People climb onto a lowered work platform by a steep ladder fixed to the end of its base, and this is one of the two cheeks that hold the treads, 12 a year. Take the base's end wall as x = 0 and the hall floor as z = 0: the wall's upper edge is at z = 895 and the frame's flat top behind it at z = 910, six treads sit 270 mm apart from z = 280 to 1,630, five of them 100 mm deep and the top one 140 mm, and the foot may reach 550 mm out. One person with tools puts 1,500 N on any tread, and the foot must hang clear of the floor because the machine floats and travels.

The ladder can't stand on the floor, so each cheek must hang from the base. I cut it in one piece from 6 mm S355 by laser: stringer, bracket and landing in a single outline, with no joint between them.

The stringer starts 115 mm wide at z = 230 and leans at about 77°, enough to hold a 100 mm tread. At the top it ends in a 160 mm landing for the deeper tread. A leg runs back down to the wall and meets it from z = 560 to its upper edge, and a 55 mm nose lies on the frame's top.

With 1,500 N on the lowest tread, about 450 mm out, the wall joint sees 0.67 kN m. Over 335 mm of 6 mm plate that is only 6 MPa. The corners at foot and head, and the inner corner between stringer and leg, are rounded to 8 mm.

The part in FreeCAD (millimetres):

```python
"""Ladder side, lying flat: y points up from the frame's top (910 over the hall floor), x inward from the frame's end, 5 behind the wall's outer face.

The constants count x from the middle of the base, and heights from the hall floor.
"""

import FreeCAD as App
import Part
from FreeCAD import Vector

# type, w, h, wall: w lies across, h stands up
DECK_BEAM = ("box", 50, 200, 6)
FLOOR_RIB = ("box", 70, 70, 4)  # telescoping tube, with its inner seam scarfed
BASE_L = 6000
BASE_TOP = 910
WALL_T = 5
REST_TOP = 1585
REST_BOLT_UP = 40
LADDER_T = 6
LADDER_FOOT, LADDER_HEAD_X, LADDER_CROTCH = (-3520, 230), -3190, (-3130, 1070)
STRINGER_W, LANDING_L, LADDER_HEEL_Z, LADDER_NOSE = 115, 160, 560, 50
TREAD_PITCH = 270
FLOOR_T = 5
FLOOR_Z = DECK_BEAM[2] + FLOOR_RIB[2] + FLOOR_T
LADDER_HEAD = (LADDER_HEAD_X, REST_TOP + REST_BOLT_UP + FLOOR_Z - TREAD_PITCH)


def make_ladder_side():
    wall, (x0, z0), (x1, z1) = -BASE_L / 2 - WALL_T, LADDER_FOOT, LADDER_HEAD
    outline = [(x0, z0), (x0 + STRINGER_W, z0), LADDER_CROTCH, (wall, LADDER_HEEL_Z), (wall, BASE_TOP), (-BASE_L / 2 + LADDER_NOSE, BASE_TOP), (x1 + LANDING_L, z1), (x1, z1)]
    points = [Vector(x + BASE_L / 2, z - BASE_TOP, 0) for x, z in outline]
    flat = Part.Face(Part.makePolygon(points + points[:1]))
    side = flat.extrude(Vector(0, 0, LADDER_T))

    # round the upright edges at the foot, the crotch and the head
    levels = [z - BASE_TOP for z in (z0, LADDER_CROTCH[1], z1)]
    corners = [
        e for e in side.Edges
        if e.BoundBox.ZLength > LADDER_T / 2
        and any(abs(e.CenterOfMass.y - y) < 0.01 for y in levels)
    ]
    return side.makeFillet(8, corners)


result = make_ladder_side()
Part.show(result)
```
